An operator's arm is screwed to the front of a steel tube, which is closed to a spanner. This part sits inside the tube and receives the screws.

- The tube is 64 mm wide inside with a 3 mm wall. The screws' middle lies 27.5 mm from the nearer side wall.
- Four M6 screws at ±18 mm across and ±20 mm in height. They reach 11 mm past the inside of the wall.
- The tube's front has two 10 mm holes for plug welds, 36 mm above and below the middle.
- With a person leaning on the arm, each of the two upper screws pulls with 600 N.
- The part must stay in place with the screws out, and is coated with the tube.

Loose nuts would be lost inside the tube, and the 3 mm wall alone gives M6 only three turns of thread. So one plate carries all four threads. At 8 mm thick it offers 1.3 diameters of thread, and the screws still pass right through. The pull of 600 N is about 30 MPa in an M6 screw.

The plate is 90 mm high so that it backs both plug welds, with 4 mm of metal beyond each weld hole. The welds lie 16 mm clear of the threads. It is 50 mm wide, which leaves 2.5 mm to the nearer side wall, so it slides down the tube without catching on the inner corners. Its own corners have a 4 mm radius.

S235 welds readily to the tube. The outline is laser-cut, and the holes are then drilled and tapped.

The part in CadQuery (millimetres):

```python
"""Nut plate."""

import cadquery as cq

ARM_SCREWS = [(x, z) for x in (-18, 18) for z in (-20, 20)]
NUT_PLATE = (50, 90, 8)

result = (
    cq.Workplane("XY")
    .box(*NUT_PLATE, centered=(True, True, False))
    .translate((0, 0, -NUT_PLATE[2]))
    .edges("|Z")
    .fillet(4)
    .faces(">Z")
    .workplane(origin=(0, 0, 0))
    .pushPoints(ARM_SCREWS)
    .hole(6)
)
```
